Four white LEDs on a board 37 x 7 x 0.8 mm light the nose of a camera drone, and they should read as one even bar and not as four dots. The part that spreads their light sits in a round-ended opening, 41 x 9.6 mm in front, which steps down to 39 x 7.6 mm at a ledge facing forward. A slotted grille lies against its front, 1 mm ahead of that ledge. Behind the ledge there are 6 mm for this part and the board together, and the board needs something to rest on. The LEDs and their resistors give off about 0.4 W in a closed space. Yearly need: 30,000.

Dots merge when the light has some distance to spread and then meets a milky wall. I make a shallow cup in white polycarbonate, which scatters the light and stands the warmth of the LEDs. It is injection moulded.

The closed front is a 1 mm plate that also forms the flange: it lies on the ledge and fills the space up to the grille. The cup's rim reaches 4 mm behind the ledge, and the board closes it there, so board and cup take 4.8 of the 6 mm. The hollow is 36.4 x 5 mm at the rim, smaller than the board, which therefore rests on the walls all round.

Those walls are 1.1 to 1.2 mm thick with 0.6 degrees of draft. The flange's round ends are trimmed flat by about half a millimetre, which leaves room for the gate's stub.

Behind this cup, four LEDs would still show as four dots. Spread along the hollow, they stand about 9 mm apart, and with LEDs 0.7 mm high only 3.3 mm are left up to the plate: midway between two of them it gets about a quarter of the direct light that it gets over one, and the white walls make up only part of that. The 1.2 mm of depth still free would not cure it. So I ask the board's designer for ten smaller LEDs in place of the four, 3.6 mm apart, at most 0.7 mm high and with the same power in all. From the first to the last they take 9 x 3.6 = 32.4 mm, which fits the hollow. If one LED alone gives the plate 1 straight ahead of it, the ten together give 1.50 over an LED in the middle of the row and 1.38 midway between two. That is about nine tenths, and reads as one bar. The cup suits them as it is. The model below holds only the cup, without the board or its LEDs.

The part in build123d (millimetres):

```python
"""Headlight diffuser. A milky cup behind the grille, closed by the lamp board.
Drawn at its place in the drone: x runs toward the tail, the ledge lies at x = 6.6, and the opening's middle at y = 0, z = 53.2."""

import math
from build123d import *

DRAFT = 0.6  # ribs, bosses and hidden walls
GATE_ROOM = 0.6  # an edge that carries a gate stands back from its neighbour, to leave room for the vestige
LAMP_Z, LAMP_W, LAMP_H = 53.2, 41, 9.6  # headlight opening
LAMP_SEAT, LAMP_LEDGE, LAMP_BACK = 6.6, 1, 10.6
ALONG_X = Plane.YZ  # sketch in y and z


def tan(degrees):
    return math.tan(math.radians(degrees))


def rect(u0, u1, v0, v1, r=0):
    return [(u0, v0, r), (u1, v0, r), (u1, v1, r), (u0, v1, r)]


def outline(corners, z=0, inset=0):
    """A closed wire at height z through corners (u, v) or (u, v, radius), moved inward by inset."""
    points = [Vector(c[0], c[1], z) for c in corners]
    sense = math.copysign(1, sum(p.cross(q).Z for p, q in zip(points, points[1:] + points[:1])))
    turns = []
    for k, corner in enumerate(corners):
        back, on = (points[k - 1] - points[k]).normalized(), (points[(k + 1) % len(points)] - points[k]).normalized()
        half, middle = math.radians(back.get_angle(on)) / 2, (back + on).normalized()
        move = inset * math.copysign(1, on.cross(back).Z * sense)
        p = points[k] + middle * (move / math.sin(half))
        r = corner[2] - move if len(corner) > 2 and corner[2] else 0
        turns.append((p + back * (r / math.tan(half)), p + middle * (r / math.sin(half) - r), p + on * (r / math.tan(half))))
    edges = []
    for turn, after in zip(turns, turns[1:] + turns[:1]):
        if (turn[0] - turn[2]).length > 1e-6:
            edges.append(Edge.make_three_point_arc(*turn))
        if (turn[2] - after[0]).length > 1e-6:
            edges.append(Edge.make_line(turn[2], after[0]))
    return Wire(edges)


def slab(corners, start, end, draft=0, at=Plane.XY):
    """An outline extruded from start to end, narrowing by its draft."""
    return Solid.make_loft([at * outline(corners, start), at * outline(corners, end, abs(end - start) * tan(draft))], ruled=True)


def block(x0, x1, y0, y1, z0, z1):
    return Solid.make_box(abs(x1 - x0), abs(y1 - y0), abs(z1 - z0), Plane((min(x0, x1), min(y0, y1), min(z0, z1))))


def stadium(w, h):
    return rect(-w / 2, w / 2, LAMP_Z - h / 2, LAMP_Z + h / 2, h / 2 - 0.3)


def gate_flats():
    """Trims both round ends of a plate in the headlight opening.."""
    return block(0, LAMP_BACK, GATE_ROOM - LAMP_W / 2, LAMP_W / 2 - GATE_ROOM, LAMP_Z - LAMP_H, LAMP_Z + LAMP_H)


w, h = LAMP_W - 2 * LAMP_LEDGE - 0.3, LAMP_H - 2 * LAMP_LEDGE - 0.3
with BuildPart() as cup:
    add(slab(stadium(LAMP_W - 0.3, LAMP_H - 0.3), LAMP_SEAT, LAMP_SEAT - 1, 0, ALONG_X) & gate_flats())
    add(slab(stadium(w, h), LAMP_SEAT, LAMP_BACK, DRAFT, ALONG_X))
    add(slab(stadium(w - 2.3, h - 2.3), LAMP_BACK, LAMP_SEAT, DRAFT, ALONG_X), mode=Mode.SUBTRACT)

result = cup.part
```
